We want the part that tightens the strain relief in a cable gland. Heights are from the floor of the gland's pocket.

The gland has an M24 × 1.5 internal thread from 9 up to its mouth at 27. Below it sits a rubber ring, 22.5 across, which must be pressed down to height 12 and held there; a rubber neck 14.5 across and up to 3 long stands up from the ring round the cable. A woven glass sleeve, 14.5 inside and 18 outside, protects the cable outside and should be tucked in here. Nothing may stand out of the mouth, so the tool has to reach in past the sleeve's place.

A cable may be pulled with 200 N. Painting shops are damp and full of solvent. There are two glands to a motor, which makes 1,000 parts a year.

The rubber must be pressed over its face, yet neck and cable must pass. So the lower end is a 3 mm wall with a 14.5 mm hole, deep enough for the neck, and the rest is bored to 18 mm to take the sleeve.

The part is threaded outside over its full 12 mm. Seated at 12, it ends at 24, which is 3 mm inside the mouth. That leaves no place for a hexagon. Two notches, 3 wide and 2.5 deep, face each other in the upper rim, and a pin spanner turns it from above.

Between the sleeve's bore and the thread's root about 2 mm of wall remains, plenty for 200 N and the squeeze. It is turned from free-cutting steel bar, where thread and bores come out in one run, and zinc plated against damp. Chamfers of 1 mm start the thread.

The part in CadQuery (millimetres):

```python
"""Clamp nut. Its lower, pressing face is at z = 0, which is height 12 in the gland's pocket; z runs up to the mouth."""

import cadquery as cq

LEAD_IN = 0.5
CABLE_WAY_D = 14.5
CLAMP_NUT = (24, 12, 3)  # M24 x 1.5: thread, length, its pressing flange
CLAMP_NUT_SLOT = (3, 2.5)
GLASS_SLEEVE = (14.5, 18)

nut = (
    cq.Workplane("XY")
    .circle(CLAMP_NUT[0] / 2)
    .extrude(CLAMP_NUT[1])
    .faces("<Z or >Z")
    .edges()
    .chamfer(1)
    .faces(">Z")
    .workplane()
    .cboreHole(CABLE_WAY_D, GLASS_SLEEVE[1], CLAMP_NUT[1] - CLAMP_NUT[2])
)
nut = nut.faces(">Z").edges(cq.selectors.RadiusNthSelector(0)).chamfer(LEAD_IN)
nut = nut.faces("<Z").edges(cq.selectors.RadiusNthSelector(0)).chamfer(LEAD_IN)

slot = (  # for a pin spanner
    cq.Workplane("XY")
    .workplane(offset=CLAMP_NUT[1])
    .rect(2 * CLAMP_NUT[0], CLAMP_NUT_SLOT[0])
    .extrude(-CLAMP_NUT_SLOT[1])
)

result = nut.cut(slot)
```
